Once a stator slot is wound, two coils of different phases face each other in it, and its mouth is still open to the rotor. One part should close the mouth and keep the phases apart, at up to 400 V.

All distances are from the motor's axis, along the slot's middle. The slot is already lined. The liner's lips have their inner face at 34.5 mm, with a 3 mm opening between them; there the lined slot is 8.65 mm wide, with corners of R0.5. The floor peaks at 45.55 mm. The coils begin at 35.6 mm and leave a lane 2.8 mm wide down the middle. The core is 60 mm long, and the liner stands 4 mm out at each end. The part goes in endwise after winding, and varnish follows. Expect about 125 °C near the coils. Yearly need: 72,000.

Both jobs fit one T-shaped section, so a single extruded polyester strip, cut to length, replaces a wedge and a separate phase sheet. PET matches the heat class of ordinary slot insulation; its margin over 125 °C is small and needs a test.

The head is 8.6 mm wide and lies behind the liner's lips, which keep it from falling into the bore. It is 1 mm thick and ends at 35.5 mm, just short of the coils at 35.6 mm. Its front corners are bevelled by 0.5 mm to pass the liner's bends.

The stem is also 1 mm thick. In the 2.8 mm lane that leaves 0.9 mm on each side, so it slides in without scraping the enamel. It ends 0.3 mm short of the slot's floor.

At 68 mm the wedge is as long as the liner, so the phases stay parted beyond the iron too.

CAD program (CadQuery, mm):

```python
"""Slot wedge."""

import math
import cadquery as cq

STACK_FRONT = 37.5
STACK_REAR = 103.5
SLOTS = 12
END_PLATE_T = 3
CORE_FRONT = STACK_FRONT + END_PLATE_T
CORE_REAR = STACK_REAR - END_PLATE_T
CORE_LENGTH = CORE_REAR - CORE_FRONT
TOOTH_W = 8.5
TIP_BACK = 34
YOKE = 44.5
HALF_PITCH = 180 / SLOTS
LINER_T = 0.5
LINER_BEND = 0.5
CREEPAGE = 4  # from wire to iron, as IEC 60664-1 asks at 400 V
LINER_LENGTH = CORE_LENGTH + 2 * CREEPAGE
WEDGE_T = 1


def polar(radius, angle):
    return radius * math.cos(math.radians(angle)), radius * math.sin(math.radians(angle))


def slot_corners(inset=0.0):
    """Half a slot about +x, inside its walls by inset: the corner behind the tip, the one at the yoke, the apex."""
    c, s = polar(1, HALF_PITCH)
    side, yoke = TOOTH_W / 2 + inset, YOKE - inset
    return [(TIP_BACK + inset, ((TIP_BACK + inset) * s - side) / c), (yoke * c + side * s, yoke * s - side * c), (yoke / c, 0)]


def both_sides(half):
    """A closed outline from its half on +y."""
    return [(x, -y) for x, y in half] + [(x, y) for x, y in half[::-1] if y]


def wedge_section():
    """A T: its head shuts the slot behind the liner's lips, and its stem parts the two phases in the slot."""
    (front, half), _, (apex, _) = slot_corners(LINER_T)
    back, end, edge = front + WEDGE_T, apex - 0.3, half - 0.02
    return both_sides([(front, edge - LINER_BEND), (front + LINER_BEND, edge), (back, edge), (back, WEDGE_T / 2), (end, WEDGE_T / 2)])


wedge = cq.Workplane("XY").polyline(wedge_section()).close().extrude(LINER_LENGTH)

result = wedge
```
